- Holds a wheel gearmotor in the side wall of a mower's sealed chassis and keeps water out round the shaft.
- Distances run outward along the axle from the mower's middle.
- Gearbox: face at 118 mm, pilot 18 mm across and 2 mm high, four M3 holes on a 36 mm circle. Its own bearings carry the 12 mm shaft.
- Chassis: 48.1 mm bore; four bosses with faces at 124 mm and 3.4 mm holes, on a 68 mm circle at 45° to the gearbox's holes. A sealing land round the bore lies at 122.5 mm, out to 55 mm diameter. It carries a rubber gasket, 48.2 × 55 mm and 2 mm thick, to be squeezed to 1.5 mm.
- Shaft seal: 12 × 24 × 5 mm.
- Wheel: a ring of 35 mm bore begins at 133 mm; its hub begins at 141 mm.
- Loads: 4.5 N m about the axle; 74 N of wheel load at 151 mm.
- Mud and water jets outside. 80,000 a year.

The torque puts 4.5 / 0.034 / 4 = 33 N on each chassis screw and about 63 N on each gearbox screw. The wheel load adds 74 × 27 mm = 2 N m of tilt. That is modest, but the part must stay stiff and true, so it is injection moulded in PA6-GF30 with a 3 mm floor and flange.

It is dished. The flange lies on the bosses at 124 mm, while the floor drops back to the gearbox at 118 mm. A 47.6 mm spigot enters the chassis bore, and an 18.1 mm hole centres on the gearbox's pilot. Four ears carry the chassis screws, so the flange stays small between them.

The bearings are in the gearbox, so the neck only holds the lip seal, in a 24 mm bore with a lead-in. At 29 mm across it runs inside the wheel's ring, which shields it from thrown mud. The M3 holes lead from the wet side to the gearbox, so each has a 0.8 mm deep seat for an O-ring.

CAD program (CadQuery, mm):

```python
"""Motor mount."""

import cadquery as cq

PART_WALL = 3
CLEAR_D = 4.6
MOUNT_Y, MOUNT_BORE, MOUNT_PCD, GEARBOX_PCD = 124, 48, 68, 36
SMALL_GLAND = 0.8
SMALL_POCKET = 5.9

GEARBOX_FACE = 118
SEAL_Y = 129

face, spigot = GEARBOX_FACE, MOUNT_BORE / 2 - 0.2
mount_plane = cq.Workplane("XY", origin=(0, 0, MOUNT_Y))
gearbox_plane = cq.Workplane("XY", origin=(0, 0, face))

part = (
    cq.Workplane("XZ")
    .polyline([
        (9.05, face), (spigot - 0.5, face), (spigot - 0.1, face + 0.6), (spigot, MOUNT_Y),
        (28.5, MOUNT_Y), (28.4, MOUNT_Y + PART_WALL), (21.4, MOUNT_Y + PART_WALL), (21.2, face + PART_WALL),
        (14.7, face + PART_WALL), (14.5, face + 17), (12.5, face + 17), (12.035, face + 16.4),
        (11.98, SEAL_Y), (10.9, SEAL_Y), (10.8, face + PART_WALL), (9.05, face + PART_WALL),
    ])
    .close()
    .revolve(360, (0, 0, 0), (0, 1, 0))
)

lugs = (
    mount_plane
    .polarArray(MOUNT_PCD / 2 - 2.5, 45, 360, 4)
    .slot2D(5 + 11, 11)
    .extrude(PART_WALL, taper=2)
)
mount_holes = (
    mount_plane.workplane(offset=-1)
    .polarArray(MOUNT_PCD / 2, 45, 360, 4)
    .circle((CLEAR_D + 0.2) / 2)
    .extrude(5)
)
gearbox_holes = (
    gearbox_plane.workplane(offset=-1)
    .polarArray(GEARBOX_PCD / 2, 0, 360, 4)
    .circle(3.4 / 2)
    .extrude(PART_WALL + 1)
)
gland_pockets = (
    gearbox_plane.workplane(offset=-1)
    .polarArray(GEARBOX_PCD / 2, 0, 360, 4)
    .circle(SMALL_POCKET / 2)
    .extrude(SMALL_GLAND + 1)
)

result = part.union(lugs).cut(mount_holes).cut(gearbox_holes).cut(gland_pockets)
```
